A welder changes torches by swinging open one half of a hinged clamp. Design that moving half, for torches of 24 to 35 mm. The axis of a 25 mm torch is the datum, with y toward the fixed half and z across.

The fixed half ends at y = 2 and has a V seat. Its hinge lug, 10 mm wide, turns on a 4 mm pin, 32 mm long, at y = −7, z = −38; the pin must stay fast in your part. An M6 wing screw, threaded into the fixed half at z = 30, presses on your part with 1.2 kN. It stays square to the fixed half while yours swings out by up to 17° for the largest torch. One insulating strip, 34 × 16 × 2 mm, lies between torch and metal. Spatter is usual, and 300 clamps a year are planned.

The fixed half's V already centres the torch, so this half needs only a flat seat, which suits every diameter. It lies at y = −14.5, the torch's radius plus the strip, and is about 17 mm wide to take the 16 mm strip.

Investment casting in A356 forms the seat, the thickened back and a raised boss together. Fork and screw slot are then milled.

The wing screw bends the part over the torch, and most over the largest: as the part leans, the loaded section moves 7 mm toward the hinge, which makes 1,200 N × 37 mm = 44.4 N m. The back is therefore raised to leave 8.5 mm behind the seat: 44,400 / (34 × 8.5² / 6) = 108 MPa, which heat-treated A356 can carry.

The screw passes through a slot 7 mm wide with 6 mm between end centres, so it does not jam as the part swings. On a flat boss at 17° the screw's shoulder, 11 mm across, bears on one edge, and 1,200 N × 5.4 mm = 6.5 N m bends the screw's 4.8 mm core at about 600 MPa, more than a wing screw stands. The boss's face is therefore cast with a crown along z, of radius 21 mm and highest at z = 30, so that the shoulder bears within 1 mm of the screw's axis at every angle and bends the core at 110 MPa at most. A fork 10.6 mm wide straddles the lug. The pin's holes are reamed to 3.98 mm and grip it.

The part in build123d (millimetres):

```python
"""Clamp cap."""

from build123d import *

CLAMP_W = 34
CLAMP_HALF = 43
CLAMP_GAP = 4
TORCH_D = 25
CLAMP_SCREW = 30
CLAMP_HINGE = (-7, -38)
CLAMP_LUG = 10
CLAMP_WINDOW = -23
CLAMP_CAP_T = 10
CLAMP_RISE = 23
CLAMP_PIN_HOLE = 3.98
CLAMP_BOSS, CLAMP_BOSS_W, CLAMP_SLOT, CLAMP_SLOT_W = 6, 14, 6, 7  # the slot lets the cap open by 17 degrees, for torches of 24 to 35
CLAMP_CROWN = 21  # radius of the boss's face, which keeps the screw's shoulder bearing near its axis as the cap leans
SEAT_HALF = 20
LINER_W = 16
LINER_T = 2
UP = (Align.CENTER, Align.CENTER, Align.MIN)


def facing(origin, way, x_dir=None):
    """A place whose z axis points that way."""
    return Plane(origin, x_dir=x_dir, z_dir=way).location


def boss(d, start, end, mode=Mode.ADD):
    way = Vector(end) - Vector(start)
    with Locations(facing(start, way)):
        Cylinder(d / 2, way.length, align=UP, mode=mode)


def hole(d, start, end):
    boss(d, start, end, Mode.SUBTRACT)


def across(size, middle=0):
    return middle - size / 2, middle + size / 2


def outline(*corners):
    """A sketch through corners (x, y), or (x, y, radius) where they are rounded."""
    area = sum(a[0] * b[1] - a[1] * b[0] for a, b in zip(corners, corners[1:] + corners[:1]))
    with BuildSketch() as s:
        Polygon(*[c[:2] for c in corners][:: 1 if area > 0 else -1], align=None)
        for x, y, r in (c for c in corners if len(c) == 3):
            fillet(s.vertices().sort_by_distance((x, y, 0))[0], r)
    return s.sketch


def rounded(xs, ys, r):
    return outline((xs[0], ys[0], r), (xs[1], ys[0], r), (xs[1], ys[1], r), (xs[0], ys[1], r))


def slot(start, end, width):
    with BuildSketch() as s:
        SlotCenterPoint((Vector(start) + Vector(end)) / 2, end, width)
    return s.sketch


def prism(sketch, plane, low, high, mode=Mode.ADD):
    """Extrudes a sketch on a plane, between two heights over it."""
    extrude(plane.offset(low) * sketch, amount=high - low, dir=plane.z_dir, mode=mode)


def edge_at(part, point):
    return min(part.edges(), key=lambda e: (e.position_at(0.5) - Vector(point)).length)


CAP_FLOOR = -TORCH_D / 2 - LINER_T


def clamp_half(side, t, *seat):
    """A jaw of the torch clamp in section (y, z), on one side of the torch's axis; the seat's corners are those above it."""
    g, back, top = side * CLAMP_GAP / 2, side * (CLAMP_GAP / 2 + t), side * CLAMP_RISE
    with BuildSketch() as s:
        add(outline((g, -CLAMP_HALF, 1), (back, -CLAMP_HALF, 3), (back, -21, 2), (top, -16, 2), (top, 16, 2), (back, 21, 2), (back, CLAMP_HALF, 3), (g, CLAMP_HALF, 1)))
        half = [(0, SEAT_HALF), *[(y, z, 1.5) for y, z in seat]]
        add(outline(*half, *[(y, -z, *r) for y, z, *r in half[::-1]]), mode=Mode.SUBTRACT)
    return s.sketch


CAP_BACK = -CLAMP_GAP / 2 - CLAMP_CAP_T


def clamp_cap_casting():
    y = CAP_BACK - CLAMP_BOSS + CLAMP_CROWN  # the crown's axis
    with BuildPart() as p:
        prism(slot((0, CLAMP_SCREW), (0, CLAMP_SCREW + CLAMP_SLOT - 1), CLAMP_BOSS_W), Plane.XZ, CLAMP_GAP, CLAMP_BOSS - CAP_BACK)
        boss(2 * CLAMP_CROWN, (-CLAMP_W, y, CLAMP_SCREW), (CLAMP_W, y, CLAMP_SCREW), Mode.INTERSECT)
        prism(clamp_half(-1, CLAMP_CAP_T, (-5, SEAT_HALF), (CAP_FLOOR, LINER_W / 2 + 1)), Plane.YZ, *across(CLAMP_W))
        fillet(edge_at(p, (0, CAP_BACK, CLAMP_SCREW - CLAMP_BOSS_W / 2)), 1)
    return p.part


def clamp_fork():
    return rounded(across(CLAMP_LUG + 0.6), (-CLAMP_HALF - 10, CLAMP_WINDOW), 3.2)


with BuildPart() as p:
    add(clamp_cap_casting())
    prism(clamp_fork(), Plane.XZ, 0, 20, Mode.SUBTRACT)
    prism(slot((0, CLAMP_SCREW), (0, CLAMP_SCREW + CLAMP_SLOT), CLAMP_SLOT_W), Plane.XZ, 0, CLAMP_RISE, Mode.SUBTRACT)
    hole(CLAMP_PIN_HOLE, (-CLAMP_W, *CLAMP_HINGE), (CLAMP_W, *CLAMP_HINGE))

result = p.part
```
